A bowed 304L vacuum door hangs on upright pins at its right edge. This is its lowest lug; 12 a year.

Positions are from the pin's axis, seen from the front. The 19.96 mm pin also passes a second lug above. The door's skin is a cylinder of 550 mm outside radius, whose axis lies 478 mm to the left and 435 mm behind. The flange's front face is 75 mm behind and ends 18 mm to the left. Between the door's sill and the hinge link turning above are 25.5 mm.

On the lug stand a stop bar, 30 to 42 mm to the left, and a spring plate, at 79 to 87 mm. The chamber's lug begins 60 mm to the right.

The door's 180 kg, 478 mm from the pin, push sideways at the lower of two hinges 722 mm apart: 1.2 kN, all on this lug.

The lug has to reach from the curved skin to the pin and also give the spring plate a footing. It runs from 30 mm right of the pin to 145 mm left of it, well past the plate. That lets it follow the skin for about 114 mm. If it ended at the plate's far side, only 37 mm would be left to weld.

Its inner edge is cut to the skin's 550 mm radius, and its back sits flat on the flange. A thickness of 25 mm fills the height from the sill and leaves 0.5 mm under the turning link. The pin then bears with 1,200/(20 x 25) = 2.4 MPa.

It is 304L, like the door it is welded to. The blank is plasma-cut and milled all over, so that it fits the bow closely. The hole is reamed in line with the others after welding, which would shift it: the pin has only 0.04 mm of play.

CAD program (build123d, mm):

```python
"""Long door lug.

The origin lies 478 left of the pin's axis and 100 behind it, at half the lug's thickness; x points right, y to the back, z up.
"""

from build123d import *

ADD, CUT = Mode.ADD, Mode.SUBTRACT
CX = 572
FLANGE_T = 25
BOW_Y, BOW_R = 335, 550  # centre and outer radius of the bow
RIB_T = 25
FLOAT_X = 1050
HINGE_Y = -100
LUG_Y = -128
LUG_HALF = 30
HINGE_PIN = 20
BAR_LUG_X = 905


def mid(span):
    return (span[0] + span[1]) / 2


def size(span):
    return span[1] - span[0]


def lift(z):
    return Pos(0, 0, z)


def block(x, y, z, mode=ADD):
    """A box; each size is a span, or a width about the origin."""
    x, y, z = (s if isinstance(s, tuple) else (-s / 2, s / 2) for s in (x, y, z))
    with Locations((mid(x), mid(y), mid(z))):
        Box(size(x), size(y), size(z), mode=mode)


def rod(d, z0, z1, places=(Pos(),), mode=ADD):
    """A round boss from z0 to z1 at each place."""
    with Locations(*[place * lift((z0 + z1) / 2) for place in places]):
        Cylinder(d / 2, z1 - z0, mode=mode)


def bore(d, z0, z1, places=(Pos(),)):
    rod(d, z0, z1, places, CUT)


start = BAR_LUG_X

with BuildPart() as lug:
    block((start - CX, FLOAT_X + LUG_HALF - CX), (LUG_Y, -FLANGE_T), RIB_T)
    bore(2 * BOW_R, -RIB_T, RIB_T, [Pos(0, BOW_Y)])
    bore(HINGE_PIN, -RIB_T, RIB_T, [Pos(FLOAT_X - CX, HINGE_Y)])

result = lug.part
```
